Two halves, clamped back to back on a 12 mm shank with a 12 x 2 O-ring at their joint, form the plug that shuts either of two 71 mm seats in a water valve; this is the lower one, 5,000 a year. From the joint plane it has 21.5 mm of height to a 30 mm washer, and it holds half of a rubber T ring whose root starts at 30.2 mm radius, 2.4 mm wide and 8.4 mm high, with a 3.6 mm web reaching out to 36.1 mm. The seats' straight bores are 29 mm apart and the whole plug must bridge them, yet leave 3,000 mm² of passage to the open seat's 74 mm mouth, 30.5 mm from the joint plane; supply water at 10 bar and up to 65 °C pushes on this half with 4 kN, and the inside is vented.

Bridging the seats wants a tall side, while the passage wants a low one. The half is therefore 70 mm across with a side 15.1 mm high after rounding, so a pair makes 30.3 mm, and then tapers to 31 mm across at the washer. That leaves about 3,200 mm² to the open seat.

It is moulded in acetal, which barely swells, so the 0.5 mm clearance in the seat lasts. The thick shape is cored from the joint face, with a 3.6 mm end wall and ten ribs; the rim is cored from outside.

Three rings meet the other half: at the hub, under the washer's edge and behind the seal. Together they have about 800 mm², so 4 kN presses them with 5 MPa.

The groove for the seal's root is 4 mm deep. A pair squeezes the 8.4 mm root to 8 mm, and a skirt in front keeps it from being drawn out.

The part in FreeCAD (millimetres):

```python
"""Lower plug half."""

from math import radians, sin, tan
import FreeCAD as App
import Part
from FreeCAD import Vector

WALL, WEB = 4.1, 2.4  # the wall between the seal's groove and the rim's coring, and the webs across that coring
DRAFT = 0.6
LEAN = tan(radians(DRAFT))
SEAT_R = 35.5
PLUG_R = SEAT_R - 0.5
PLUG_SIDE = 15.5
PLUG_TOP_R = 15.5
PLUG_H = 21.5
PLUG_WALL = 3.6
PLUG_WEB = 2.8
PLUG_RIBS = 10
SEAL_T = 3.6
ROOT_R = SEAT_R - 5.3
CHANNEL_W, CHANNEL_H, PLUG_LIP = 2.8, 8, SEAL_T / 2 + 0.5
STUD_D = 12
STUD_HOLE = 12.3
VEE_R = STUD_D / 2 + 2.05  # two countersinks, face to face, close on a stud's O-ring


def outline(*corners):
    """A face through corners (u, v); a third number rounds that corner."""
    points = [Vector(0, c[0], c[1]) for c in corners]
    bends = []
    for i, (corner, point) in enumerate(zip(corners, points)):
        if len(corner) == 2:
            bends.append((point,))
            continue
        radius = corner[2]
        back = (points[i - 1] - point).normalize()
        ahead = (points[(i + 1) % len(points)] - point).normalize()
        half_angle = back.getAngle(ahead) / 2
        reach = radius / tan(half_angle)
        middle = point + (back + ahead).normalize() * (radius / sin(half_angle) - radius)
        bends.append((point + back * reach, middle, point + ahead * reach))
    edges = []
    for bend, following in zip(bends, bends[1:] + bends[:1]):
        if len(bend) == 3:
            edges.append(Part.Arc(*bend).toShape())
        edges.append(Part.LineSegment(bend[-1], following[0]).toShape())
    return Part.Face(Part.Wire(edges))


def revolved(*corners):
    """The solid about Z with corners (radius, z)."""
    # the outline stands on the Y axis, so that the seam runs inside a web
    return outline(*corners).revolve(Vector(0, 0, 0), Vector(0, 0, 1), 360)


def webs(count, inner, outer, width, tip, root):
    """Radial webs, half a pitch off +x, that thicken from the height of their tip to that of their root."""
    thin = width / 2
    thick = thin + LEAN * abs(root - tip)
    section = outline((-thin, tip), (thin, tip), (thick, root), (-thick, root))
    web = section.extrude(Vector(outer - inner, 0, 0)).translated(Vector(inner, 0, 0))
    return [web.rotated(Vector(0, 0, 0), Vector(0, 0, 1), (i + 0.5) * 360 / count) for i in range(count)]


def channel(radius, width, depth):
    """A drafted groove round the axis, from z = 0 up."""
    mouth, floor = width / 2 + LEAN * depth / 2, width / 2 - LEAN * depth / 2
    return revolved((radius - mouth, 0), (radius + mouth, 0), (radius + floor, depth, 0.5), (radius - floor, depth, 0.5))


def make_lower_plug_half():
    """A ribbed, tapered disc with half of the seal's T groove. The halves meet on three rings: at the hub, under the washer and behind the seal."""
    hub, skirt, floor = STUD_HOLE / 2, ROOT_R + CHANNEL_W, CHANNEL_H / 2

    def cell(inner, outer):
        ceiling = [
            (r, PLUG_H - PLUG_WALL - max(r - PLUG_TOP_R, 0) * (PLUG_H - PLUG_SIDE) / (PLUG_R - PLUG_TOP_R), 0.8)
            for r in (outer - 0.2, inner + 0.2)
        ]
        return revolved((inner, 0), (outer, 0), *ceiling)

    half = revolved(
        (VEE_R, 0), (ROOT_R, 0), (ROOT_R + 0.05, floor, 1), (skirt, floor, 0.5), (skirt, PLUG_LIP, 0.3), (PLUG_R, PLUG_LIP),
        (PLUG_R - 0.15, PLUG_SIDE, 0.5), (PLUG_TOP_R, PLUG_H), (hub + 0.2, PLUG_H), (hub, VEE_R - hub),
    )
    cells = (
        cell(hub + PLUG_WEB, PLUG_TOP_R - PLUG_WEB)
        .fuse(cell(PLUG_TOP_R, ROOT_R - PLUG_WEB))
        .cut(webs(PLUG_RIBS, hub + 2, PLUG_R, PLUG_WEB, 0.5, PLUG_H))
    )
    # the rim is cored from the outer face
    rim = (
        channel(ROOT_R + CHANNEL_W / 2 - 0.2, CHANNEL_W - 0.4, PLUG_H - floor - WALL)
        .rotated(Vector(0, 0, 0), Vector(1, 0, 0), 180)
        .translated(Vector(0, 0, PLUG_H))
        .cut(webs(PLUG_RIBS, PLUG_TOP_R, PLUG_R, WEB, PLUG_H, floor))
    )
    return half.cut(cells).cut(rim)


result = make_lower_plug_half()
Part.show(result)
```
